A lift-out tray in a trunk holds 5 kg of small things, and this is one of its two long sides. The tray rests only on cleats under its two end boards, so the sides, joined to those boards, bridge its whole length. From the middle of the tray's underside, the end boards have their outer faces at x = ±387.5 mm; they are 6 mm thick and 473 mm long, while the tray is 481 mm wide. The bottom is 3 mm plywood, 767 x 473 mm, and flush underneath. The inside should be at least 70 mm deep, and the trunk's rim is 99 mm above the underside. It stays dry, and is lifted by hand often, so weight counts. 400 are needed a year.

Light and stiff on edge is what a side that bridges 775 mm needs, and thin pine gives both. The board is 775 x 85 x 6 mm: above the 3 mm bottom it leaves 82 mm of depth, and it ends 14 mm below the trunk's rim.

Half of 5 kg is about 25 N a side. Even counting only 4 mm of thickness, the stress is 25 x 775/8 / (4 x 85²/6) = 0.5 MPa.

The end boards and the bottom each stop 4 mm short of the tray's outer face. So the side has rebates 2 mm deep, 6 mm wide at both ends and 3 mm high along the bottom. They locate the pieces for gluing, hide their edges, and leave 4 mm of wood outside. The rebates and outline are cut on the router from planed board.

The model, in CadQuery:

```python
"""Tray side.

The origin is at the middle of the board's lower edge, on its outer face: 240.5 mm out
from the middle of the tray's underside. x runs along the board, y up and z outward.
"""

import cadquery as cq

LENGTH = 810
PLY = 9
RUNNING = 0.5
STAY_T = 3
WASHER_T = 1
BUSH_L = STAY_T + RUNNING
BUSH_HEAD_T = 2
INSIDE_X = LENGTH / 2 - PLY
TRAY_H = 85
TRAY_PLY = 6
TRAY_FLOOR = 3
TRAY_REBATE = 2
TRAY_END_PLAY = WASHER_T + BUSH_L + BUSH_HEAD_T + 2
TRAY_L = 2 * (INSIDE_X - TRAY_END_PLAY)
length = TRAY_L
height = TRAY_H
thick = TRAY_PLY
ends = TRAY_PLY
bottom = TRAY_FLOOR
rebate = TRAY_REBATE

back = cq.Workplane("XY", origin=(0, 0, -thick))

board = back.box(length, height, thick, centered=(True, False, False))
floor_rebate = back.rect(length, 2 * bottom).extrude(rebate)
end_rebates = (
    back.center(0, height / 2)
    .rarray(length, 1, 2, 1)
    .rect(2 * ends, height)
    .extrude(rebate)
)

result = board.cut(floor_rebate).cut(end_rebates)
```
